- Sits on a motor shaft between the front bearing and an overhung pump rotor, and gives the shaft seal its running surface.
- Datum: front face of the bearing's inner ring; distances run toward the pump.
- Shaft: 15.01 mm diameter up to 10 mm, then 14 mm.
- Pump rotor: rear face at 11.04 mm. A shim ring lies against it, nominally 0.3 mm and picked for each pump from 0.1 to 0.5 mm.
- An M6 screw clamps rotor, shim, spacer and bearing ring together, with 10 kN at most.
- Seal: PTFE lip for a 20 mm shaft, running dry at 3 to 4.5 mm. It is already in its housing when the spacer is pushed in from the pump side.
- 2,800 rpm, carbon dust on the pump side, no oil.
- Needed: 10,000 a year.

A dry lip rubs here at π × 0.020 × 2,800 / 60 = 2.9 m/s, with carbon dust close by. A soft surface would soon wear a groove, so the spacer is turned from C45, hardened to about 55 HRC and ground to 20 mm. As a separate ring it spares hardening the whole shaft.

Its length is 11.04 − 0.3 = 10.74 mm. That is 0.74 mm more than the shaft's 15 mm seat, so the screw clamps the spacer and not the step in the shaft. Both ends are ground, because any tilt would pass on to the rotor.

The bore is 15.05 mm and slides on with 0.04 mm of play, so the spacer can be pushed home against the bearing ring by hand. It stays there for gauging, since the shim is picked by measuring to its pump end.

The end that enters the seal first tapers from 20 to 19 mm over 1.5 mm, which opens the lip without cutting it. The taper ends before the lip's track. This end has the smallest section, 106 mm², and 10 kN gives 95 MPa there.

The model, in CadQuery:

```python
"""Spacer. Clamps the inner ring, and is the hardened track of the shaft seal."""

import cadquery as cq

WALL_Y = 55
SHOULDER_Y = 77
BEARING_ID = 15
BEARING_W = 11
REAR_GAP = 0.04
ROTOR_Y = WALL_Y - REAR_GAP
SEAL_ID = 20
SHIM_T = 0.3  # nominal: picked for each pump after gauging from wall to spacer on the closed, preloaded motor
SPACER_BORE, SPACER_L, SPACER_LEAD = BEARING_ID + 0.05, SHOULDER_Y - BEARING_W - ROTOR_Y - SHIM_T, (0.5, 1.5)

spacer = (
    cq.Workplane("XZ")
    .polyline([
        (SPACER_BORE / 2, 0),
        (SEAL_ID / 2 - SPACER_LEAD[0], 0),
        (SEAL_ID / 2, SPACER_LEAD[1]),
        (SEAL_ID / 2, SPACER_L),
        (SPACER_BORE / 2, SPACER_L),
    ])
    .close()
    .revolve(360, (0, 0, 0), (0, 1, 0))
)

result = spacer
```
